Cartons 244 mm square are pushed down and then along this guide, which must tuck in the two short bottom flaps (120 mm long) and keep them shut. It has no drive; a robot moves the carton.

Heights are from the floor, distances from the face of a 35 mm square post that carries the guide. The post has M6 holes at 850 and 750 mm and ends at 885 mm. The guide starts on the post and leads away from it. Its last 100 mm or more must be level, top at 660 mm, and end 450 to 550 mm from the post. There the long flaps are folded beneath it, over a deck at 634 mm; leave them 15 mm.

Flaps press with up to 65 N, by estimate; assume it at any point. Card rubs along it all day. 100 a year.

One strip can do both jobs: a bend tucks the flaps in, and a level blade keeps them shut. I bend it from 12 x 50 mm flat bar in 304, polished so that card slides and doesn't dig in.

The strip runs down the post, round an R80 bend and up a 6.6° slope, then levels off at 660 mm and ends about 500 mm out. The level end is milled from below to 6 mm and leaves 20 mm above the deck; the full 12 mm would leave only 14. Two countersunk M6 holes keep the screw heads out of the flaps' way.

The thick bar asks two things of others. The stand's designer is asked for M6 x 60 screws: bar, post and a 7 mm locking nut take 12 + 35 + 7 = 54 mm. The robot's programmer is asked to keep the carton 6 mm further from the post on its way down than a 6 mm strip would need.

With 65 N at the tip, the lower hole's section sees at most 65 x 500 / 880 = 37 MPa, below 304's yield of about 200 MPa. Stiffness sets the thickness: that load would bend the tip of a strip 6 mm thick all along down by about 20 mm, to the deck's level, and leave nothing of the long flaps' 15 mm. The 12 mm bar is eight times as stiff up to the level end. Its tip sinks 20 / 8 = 2.5 mm, and 0.3 mm more as the thin end bends: about 3 mm, which leaves about 17 mm. The real force near the tip has to be measured.

CAD program (CadQuery, mm):

```python
"""Folding rail. The bend tucks in both short flaps; the blade holds them up until the long flaps have closed under it.
z = 0 is the strip's upper end, 870 mm above the floor; y = 0 is the middle of its thickness, 6 mm off the post's face."""

import cadquery as cq

FOLD_RAIL, FOLD_RADIUS, FOLD_TOP, FOLD_DROP, FOLD_REACH, FOLD_BOLTS = (12, 50), 80, 870, 258, 500, (850, 750)
BLADE_FROM, BLADE_TOP, BLADE_THICK = 365, 660, 6  # the blade ends level, just under the short flaps' creases
METRIC = {2.5: (0.45, 2.9, 4.5, 2), 3: (0.5, 3.4, 5.5, 2.5), 4: (0.7, 4.5, 7, 3), 5: (0.8, 5.5, 8.5, 4), 6: (1, 6.6, 10, 5), 8: (1.25, 9, 13, 6)}
SINK = 2.24  # ISO 10642 head, in thread diameters

BLADE_LEVEL = BLADE_TOP - FOLD_RAIL[0] / 2 - FOLD_TOP
FOLD_PATH = [(0, 0), (0, -FOLD_DROP), (BLADE_FROM, BLADE_LEVEL), (FOLD_REACH, BLADE_LEVEL)]

path = cq.Wire.makePolygon([cq.Vector(0, y, z) for y, z in FOLD_PATH]).fillet(FOLD_RADIUS)
piece = cq.Workplane("XY").rect(FOLD_RAIL[1], FOLD_RAIL[0]).sweep(path)

# milled from below, for the long flaps
milled = cq.Workplane("XY", origin=(0, BLADE_FROM, BLADE_TOP - BLADE_THICK - FOLD_TOP - FOLD_RAIL[0])).box(
    2 * FOLD_RAIL[1], FOLD_REACH, FOLD_RAIL[0], centered=(True, False, False)
)
piece = piece.cut(milled)

result = (
    piece.copyWorkplane(cq.Workplane("ZX", origin=(0, FOLD_RAIL[0] / 2, 0)))
    .pushPoints([(z - FOLD_TOP, 0) for z in FOLD_BOLTS])
    .cskHole(METRIC[6][1], SINK * 6, 90)
)
```
